- This is the rear panel of a padded hip belt on a worn load frame. The belt's two side wings are sewn to it, and a foam pad behind it is cut to the same outline.
- Datum: lowest point of the panel, on the centre line.
- Four sleeve nuts hold it to the frame: barrels 5.4 mm, flanges 14 mm, at ±46 mm, height 35, and ±103 mm, height 98.
- The root of each wing slopes, from 65 mm off the centre line at height 97 to 81 mm off it at height -6.
- A lumbar cushion begins at height 127, across the full width.
- When the wearer squats, the thighs push the wings up through as much as 28°, and this panel has to give.
- Sweat, mud, -30 to +50 °C; 200 needed a year.

The panel must hold stitches and nuts, yet bend each time the wearer squats. That calls for cloth: 1 mm fabric, laser-cut flat.

It is 240 mm wide, which leaves 14 mm of cloth outside the outer holes, more than the nuts' flanges cover. The top edge is at 124 mm, 3 mm short of the lumbar cushion, so the two don't rub when the belt moves. It also stands above the wings' upper edge, so most of their root can be sewn down.

The lower hem is an arc that rises 14 mm towards each side, away from the buttocks. The corners are rounded to 8 mm, so they don't catch or curl up. The binding tape doesn't reach them: it hems the top and lower edges only between the wings, as far as 62 mm off the centre line.

The four holes are 5.8 mm for barrels of 5.4 mm. That small excess lets the nuts be pushed through cloth and foam by hand, from the wearer's side.

The model, in build123d:

```python
"""Belt back."""

from bisect import bisect
from itertools import accumulate, pairwise
from math import cos, dist, pi, radians
from typing import NamedTuple
from build123d import *

T_NUT_HOLE = 5.6
CARRIER = 1
LUMBAR_FOOT = 1084
BELT_SCREWS = ((46, 991), (103, 1054))
BACK_PAD_W = 240
BELT_FOOT = 956
FAR = 900


class Sheet(NamedTuple):
    blank: Sketch
    thick: float
    arms: tuple = ()


def k_factor(radius, thick):
    return 0.38 if radius <= thick else 0.43 if radius <= 3 * thick else 0.5


def stations(run, thick=0):
    """Where each bend of a run starts and ends on the flat blank."""
    return list(accumulate(v for flat, angle, r in run for v in (flat, radians(abs(angle)) * (r + k_factor(r, thick) * thick))))


def spot(run, thick, along):
    """Where a place on the blank's middle line lies after bending, on the sheet's underside."""
    place, done, marks = Location(), 0, stations(run, thick)
    for (_, angle, radius), start, end in zip(run, marks[::2], marks[1::2]):
        if along <= start:
            break
        centre = thick + radius if angle > 0 else -radius
        turned = angle * min(1, (along - start) / (end - start))
        place, done = place * Pos(start - done, 0, centre) * Rot(0, -turned, 0) * Pos(0, 0, -centre), min(along, end)
    return place * Pos(along - done, 0, 0)


def band(start, end, reach):
    return Face(Wire.make_polygon([(start, -reach), (end, -reach), (end, reach), (start, reach)]))


def curled(face, run, thick):
    """The part of a blank that lies within one bend, as bent."""
    chords = [p for edge in face.edges() for p in pairwise(edge.positions([k / 240 for k in range(241)])) if abs(p[0].X - p[1].X) > 1e-7]
    first, last = min(q.X for p in chords for q in p), max(q.X for p in chords for q in p)

    def across(x):
        ys = [a.Y + (b.Y - a.Y) * (x - a.X) / (b.X - a.X) for a, b in chords if min(a.X, b.X) - 1e-6 <= x <= max(a.X, b.X) + 1e-6]
        return x, min(ys), max(ys)

    def corners(x, y0, y1, spare=0):
        return [(spot(run, thick, x) * Pos(0, y, z)).position for y, z in ((y0, -spare), (y1, -spare), (y1, thick + spare), (y0, thick + spare))]

    rows = [across(first + (last - first) * (1 - cos(k * pi / 32)) / 2) for k in range(33)]
    k = bisect(marks := stations(run, thick), (first + last) / 2)
    (_, angle, radius), low, high = run[k // 2], min(row[1] for row in rows), max(row[2] for row in rows)
    axis = Axis((spot(run, thick, first) * Pos(0, 0, thick + radius if angle > 0 else -radius)).position, (0, -angle, 0))
    sweep = abs(angle) * (last - first) / (marks[k] - marks[k - 1])
    if all(row[1] - low + high - row[2] < 1e-6 for row in rows):
        return Solid.revolve(Face(Wire.make_polygon(corners(first, low, high))), sweep, axis)
    sections, way = [corners(*row, 1) for row in rows], [0, *accumulate(dist(a, b) for a, b in pairwise(rows))]
    rails = [Edge.make_spline(list(points), parameters=way) for points in zip(*sections)]
    sides = [Face.make_surface_from_curves(a, b) for a, b in pairwise([*rails, rails[0]])]
    outline = Solid(Shell([*sides, *(Face(Wire.make_polygon(sections[end])) for end in (0, -1))]))
    return (Solid.revolve(Face(Wire.make_polygon(corners(first, low - 5, high + 5))).rotate(axis, -5), sweep + 10, axis) & outline).solid()


def formed(sheet):
    """The solid that a blank becomes."""
    base, solids = sheet.blank, []
    for arm in sheet.arms:
        frame = Pos(*arm.start) * Rot(0, 0, arm.heading)
        blank, marks = frame.inverse() * sheet.blank, [*stations(arm.run, sheet.thick), FAR]
        base = base - frame * band(marks[0], FAR, arm.reach)
        for k, (start, end) in enumerate(pairwise(marks)):
            zone = blank & band(start, end, arm.reach) if end - start > 1e-6 else None
            for face in zone.faces() if zone else ():
                flat = spot(arm.run, sheet.thick, start) * Pos(-start, 0, 0)
                solids.append(frame * (flat * formed(Sheet(face, sheet.thick, arm.then if end == FAR else ())) if k % 2 else curled(face, arm.run, sheet.thick)))
    first, *rest = [Solid.extrude(face, (0, 0, sheet.thick)) for face in base.faces()] + solids
    return first.fuse(*rest, tol=1e-4) if rest else first


def mirrored(points):
    """A right half, followed by its left half."""
    return [*points, *((-x, y) for x, y in reversed(points) if x)]


def belt_back_outline():
    with BuildSketch() as outline:
        with BuildLine():
            hem = ThreePointArc((-BACK_PAD_W / 2, 14), (0, 0), (BACK_PAD_W / 2, 14))
            Polyline(hem @ 1, (BACK_PAD_W / 2, LUMBAR_FOOT - BELT_FOOT - 4), (-BACK_PAD_W / 2, LUMBAR_FOOT - BELT_FOOT - 4), hem @ 0)
        make_face()
        fillet(outline.vertices(), 8)
    return outline.sketch


def belt_layer(outline, thick):
    with BuildSketch() as blank:
        add(outline)
        with Locations(mirrored([(x, z - BELT_FOOT) for x, z in BELT_SCREWS])):
            Circle(T_NUT_HOLE / 2 + 0.1, mode=Mode.SUBTRACT)
    return Sheet(blank.sketch, thick)


def belt_back_sheet():
    return belt_layer(belt_back_outline(), CARRIER)


sheet = belt_back_sheet()

with BuildPart() as part:
    add(formed(sheet))

result = part.part
```
